- Adds at least 2.5 kg of lift, as high as possible, inside each of the two long lobes of an underwater vehicle's cover.
- Stands on a flat float; that face is z = 0, and x = 0 is the lobe's middle. y runs aft.
- Cover's inside: 69 mm above the float, 104 to each side, its long edges rounded to 92 mm. The lobe's nose is a half round in plan, its tip at y -465.
- A post with a 37 mm washer at its foot rises at (0, -295). Above it the cover dips to 61 mm.
- The lift should act ahead of y -70, where the vehicle's upright thruster stands.
- Salt water, 300 m deep.
- 80 a year.

The cover's rounded edge decides this section. I make the float 142 wide and 58 high, which passes 3 mm under the dip at the post. With square top edges its corners would lie 100 mm from the centre of the cover's 92 mm rounding, and would hit. A 24 mm radius brings that down to 91 and leaves about 1 mm.

In plan it runs from y -431 to 87, so its middle is at -172, well ahead of the thruster. The ends are rounded to 70 mm and follow the lobe's nose. A 40 mm hole clears the post's washer.

That comes to about 3.8 litres. In PVC foam of 250 kg/m³, which crushes at 50 bar against the 30 at depth, it lifts 3.8 × 0.775 = 2.9 kg. It is a flat-bottomed slab, so a router cuts it from one side, and paint seals it.

The part in build123d (millimetres):

```python
"""Crown float."""

from typing import NamedTuple
from build123d import *

Z = Vector(0, 0, 1)
SIDES = (-1, 1)  # starboard, port
PITCH = {3: 0.5, 4: 0.7, 5: 0.8, 6: 1, 8: 1.25, 10: 1.5, 12: 1.75}  # ISO coarse threads
SINK = 2.24  # head of an ISO 10642 screw, in diameters


class Drilled(NamedTuple):
    """A hole from its mouth. With a tapped depth, d is the thread's diameter."""
    at: tuple
    along: tuple
    d: float
    depth: float
    tapped: float = 0
    pitch: float = 0
    sink: float = 0
    reamed: bool = False


def both_sides(half):
    """An outline from its port half."""
    return half + [(-x, *rest) for x, *rest in reversed(half)]


PLATE = 20  # all frame plates, saddles and clamps
CROWN_W, CROWN_T, CROWN_R, CROWN_Y = 142, 58, 24, (-431, 87)  # they fill the cover's lobes, where lift rights the vehicle best
LOBE_X = 169
POSTS = [(side * LOBE_X, y) for y in (-295, 350) for side in SIDES]


def rounded(corners, plane=Plane.XY):
    """A polygon through (x, y, radius) corners."""
    with BuildSketch(plane) as shape:
        Polygon(*[c[:2] for c in corners], align=None)
        for x, y, radius in corners:
            if radius:
                fillet(shape.vertices().sort_by_distance((x, y, 0))[0], radius)
    return shape.sketch


def cutters(holes):
    """The room that drills, taps and countersinks leave."""
    out = []
    for hole in holes:
        start = Plane(Vector(hole.at), z_dir=Vector(hole.along))
        core = hole.d - (hole.pitch or PITCH[hole.d]) if hole.tapped else hole.d
        if hole.depth > hole.tapped:
            out.append(Solid.make_cylinder(core / 2, hole.depth, start))
        if hole.tapped:
            out.append(Solid.make_cylinder(hole.d / 2, hole.tapped, start))
        if hole.sink:
            out.append(Solid.make_cone(hole.sink / 2, core / 2 - 0.1, (hole.sink - core) / 2 + 0.1, start))
    return out


def through(points, d, sunk=0, thick=PLATE):
    return [Drilled((x, y, thick), -Z, d, thick, sink=sunk * SINK) for x, y in points]


CROWN_HOLES = through([(0, POSTS[0][1])], 40, thick=CROWN_T)

with BuildPart() as foam:
    extrude(rounded(both_sides([(CROWN_W / 2, y, CROWN_W / 2 - 1) for y in CROWN_Y])), CROWN_T, dir=Z)
    fillet(foam.edges().group_by(Axis.Z)[-1], CROWN_R)
    add(cutters(CROWN_HOLES), mode=Mode.SUBTRACT)

result = foam.part
```
